- Holds two AA cells side by side on a toy car's circuit board, in series. Cells are 13.5 to 14.5 thick and up to 50.5 long.
- Cells go in and out by hand and should stay in when the car is upside down.
- Contacts are riveted to the end walls at the cells' axes by eyelets: barrel 2.5, grip 1.6 in all. Under them lie a 0.4 tag (plus), a 0.4 tag and 0.5 wire (minus), and a 0.5 wire (the link, at the other end).
- Where a cell's pip meets an eyelet, the head stands up to 0.9 off the wall. Coil springs are 3.0 long when solid.
- Two 1 mm leads leave through the tags' wall, about 5.6 from the eyelets' axes.
- It is stuck down by its underside. Room on the board: 59 along the cells, 37 across.
- The moulds may have slides, but no undercut can be forced off a core.
- Yearly need: 100,000.

Lips that flex at every cell change call for a tough plastic, so this is an ABS moulding.

Two beds of 14.5 diameter lie 14.6 apart. Between the end walls there is 55.2: the longest cell, 0.9 of eyelet, 0.4 of tag and 3.0 of solid spring, with 0.4 to spare. Outside it is 58 x 31.4.

Four lips, 14 long at the root and 0.9 thick at the tip, curl over the cells. With its neighbour in place, a 14.0 cell pushes a lip aside by 0.8 and a 14.5 one by 1.6. A 13.5 cell just clears, so only its spring holds it; a longer lip would strain more under thick cells.

Under each lip the floor is open, 20 long, so the mould reaches the lip's underside without stripping. Slides form the end walls' holes. Outside sinks of 0.2, 0.3 and 0.7 bring the three contact stacks to one eyelet grip. Grooves under ridge and sides keep the walls even.

The part in CadQuery (millimetres):

```python
"""Holder."""

from math import radians, tan
import cadquery as cq

SIDES = (1, -1)  # right, left
DRAFT = 1
LEAST_DRAFT = 0.5
LEAN = tan(radians(LEAST_DRAFT))
HOLDER_L = 58
HOLDER_H = 13
CELL_D, CELL_PITCH = 14.5, 14.6
FLOOR_T, SIDE_T, END_T, END_R = 1, 1.1, 1.4, 4
SIDE_H, RIDGE_H = 5.3, 4.4
LIP_Y, LIP_L, LIP_T, LIP_SLOPE, LIP_ROOT_R = 14, 14, 0.9, 4, 2.5
WINDOW_L = 20
LIP_TIP = (4.8, 5.3)  # from the cell's axis; on its way past the other cell, a cell of 14 springs it aside by 0.8, with 7 N
EYELET_HOLE, EYELET_SINK_D, EYELET_SINK = 2.6, 4.6, 0.3
WIRE_HOLE, WIRE_HOLE_X, WIRE_HOLE_Z, FLOOR_SLOT = 2.8, 3.8, 3.9, (6, 1.2)
KEEL_GROOVE, BILGE_GROOVE, GROOVE_L = (7, 3.2, 48), ((11.5, 0), (14.3, 0), (14.2, 2.8), (13.7, 2.8)), 55
CELL_Z = FLOOR_T + CELL_D / 2
BAY_X, BAY_Y = (CELL_PITCH + CELL_D) / 2, HOLDER_L / 2 - END_T
HOLDER_W = 2 * (BAY_X + SIDE_T + CELL_Z * LEAN)
SPRING_WIRE = 0.5
EYELET_GRIP = SPRING_WIRE + END_T - EYELET_SINK
TAG_T = 0.4


def trapezoid(width, height, angle):
    """Corners of a trapezoid that stands on the middle of its base."""
    inset = height / tan(radians(angle))
    return [(-width / 2, 0), (width / 2, 0), (width / 2 - inset, height), (inset - width / 2, height)]


def at_lips(shape):
    """The shape at each of the four lips."""
    right = shape.translate((0, LIP_Y, 0)).union(shape.translate((0, -LIP_Y, 0)))
    return right.union(right.rotate((0, 0, 0), (0, 0, 1), 180))


def lip_arc(thick_at_root=0, thick_at_tip=0):
    """From the cell's middle height up to the lip's tip, in the holder's cross-section: start, middle and end."""
    tip = cq.Vector(CELL_PITCH / 2, CELL_Z) + cq.Vector(LIP_TIP) + cq.Vector(LIP_TIP).normalized() * thick_at_tip
    arc = cq.Edge.makeTangentArc(cq.Vector(BAY_X + thick_at_root, CELL_Z), cq.Vector(-LEAN, 1), tip)
    return [arc.positionAt(t).toTuple()[:2] for t in (0, 0.5, 1)]


def lip_outline():
    """A lip and the strip of wall that it stands on, seen from the side."""
    foot = trapezoid(WINDOW_L, SIDE_H, 90 - LIP_SLOPE)
    upper = [(y, z + SIDE_H) for y, z in trapezoid(LIP_L, HOLDER_H, 90 - LIP_SLOPE)]
    roots = cq.selectors.BoxSelector(
        (0, -LIP_L / 2 - 1, SIDE_H - 1), (HOLDER_W - 1, LIP_L / 2 + 1, SIDE_H + 1)
    )
    return (
        cq.Workplane("YZ")
        .polyline(foot[:3] + upper[1:] + upper[:1] + foot[3:])
        .close()
        .extrude(HOLDER_W)
        .edges(roots)
        .fillet(LIP_ROOT_R)
    )


def lip():
    """A side wall's thin upper part, which curls over the cell."""
    inner, outer = lip_arc(), lip_arc(SIDE_T, LIP_T)
    return (
        cq.Workplane("XZ")
        .moveTo(BAY_X, 0)
        .lineTo(*inner[0])
        .threePointArc(inner[1], inner[2])
        .lineTo(*outer[2])
        .threePointArc(outer[1], outer[0])
        .lineTo(HOLDER_W / 2, 0)
        .close()
        .extrude(WINDOW_L, both=True)
        .intersect(lip_outline())
    )


def lip_window():
    # The room under a lip is open through the floor, so that the mould can form it
    root, middle, tip = lip_arc()
    return (
        cq.Workplane("XZ")
        .moveTo(*root)
        .threePointArc(middle, tip)
        .lineTo(tip[0] - tip[1] * tan(radians(LIP_SLOPE)), 0)
        .lineTo(BAY_X + CELL_Z * LEAN, 0)
        .close()
        .extrude(WINDOW_L, both=True)
        .intersect(lip_outline())
    )


def underside_hollows():
    """The lips' windows, and grooves that keep the walls even under the ridge and the sides."""
    grooves = (
        cq.Workplane("XZ")
        .polyline(trapezoid(*KEEL_GROOVE))
        .close()
        .polyline(BILGE_GROOVE)
        .close()
        .polyline([(-x, z) for x, z in BILGE_GROOVE])
        .close()
        .extrude(HOLDER_L, both=True)
    )
    length = (
        cq.Workplane("YZ")
        .polyline(trapezoid(GROOVE_L, SIDE_H, 90 - 2 * DRAFT))
        .close()
        .extrude(HOLDER_W, both=True)
    )
    return grooves.intersect(length).union(at_lips(lip_window()))


def end_wall_holes(side):
    """The sinks are so deep that one eyelet grips wall and contacts at each place."""
    holes = cq.Workplane("XZ", origin=(0, side * HOLDER_L / 2, 0))
    for bay in SIDES:
        sink = STACKS.get((bay, side), SPRING_WIRE) + END_T - EYELET_GRIP
        holes = (
            holes.moveTo(bay * CELL_PITCH / 2, CELL_Z)
            .circle(EYELET_HOLE / 2)
            .extrude(side * (END_T + 0.1))
            .moveTo(bay * CELL_PITCH / 2, CELL_Z)
            .circle(EYELET_SINK_D / 2)
            .extrude(side * sink)
            .moveTo(bay * WIRE_HOLE_X, WIRE_HOLE_Z)
            .circle(WIRE_HOLE / 2)
            .extrude(side * (END_T + 0.1))
        )
    return holes


STACKS = {(-1, 1): TAG_T, (1, 1): TAG_T + SPRING_WIRE}  # under the plus and the minus eyelet

holder = (
    cq.Workplane("XZ", origin=(0, HOLDER_L / 2, 0))
    .polyline(trapezoid(HOLDER_W, HOLDER_H, 90 - LEAST_DRAFT))
    .close()
    .extrude(HOLDER_L)
    .edges("|Y")
    .edges(">Z")
    .fillet(END_R)
)

# Two round beds, with a ridge between them and low side walls
beds = (
    cq.Workplane("XZ")
    .pushPoints([(side * CELL_PITCH / 2, CELL_Z) for side in SIDES])
    .circle(CELL_D / 2)
    .extrude(HOLDER_L, both=True)
)
for width, level in ((HOLDER_W, SIDE_H), (CELL_PITCH, RIDGE_H)):
    beds = beds.union(
        cq.Workplane("XY", origin=(0, 0, level)).box(width, 2 * HOLDER_L, HOLDER_H, centered=(True, True, False))
    )
bay_length = (
    cq.Workplane("YZ")
    .polyline(trapezoid(2 * (BAY_Y - CELL_Z * LEAN), 2 * CELL_Z, 90 + LEAST_DRAFT))
    .close()
    .extrude(HOLDER_W, both=True)
)
holder = holder.cut(beds.intersect(bay_length)).union(at_lips(lip()))

# slots at the foot of the end walls
slots = (
    cq.Workplane("XY")
    .rarray(CELL_PITCH, 2 * (BAY_Y - CELL_Z * LEAN) - FLOOR_SLOT[1], 2, 2)
    .rect(*FLOOR_SLOT)
    .extrude(RIDGE_H)
)
holder = holder.cut(slots).cut(underside_hollows())
for side in SIDES:
    holder = holder.cut(end_wall_holes(side))

result = holder
```
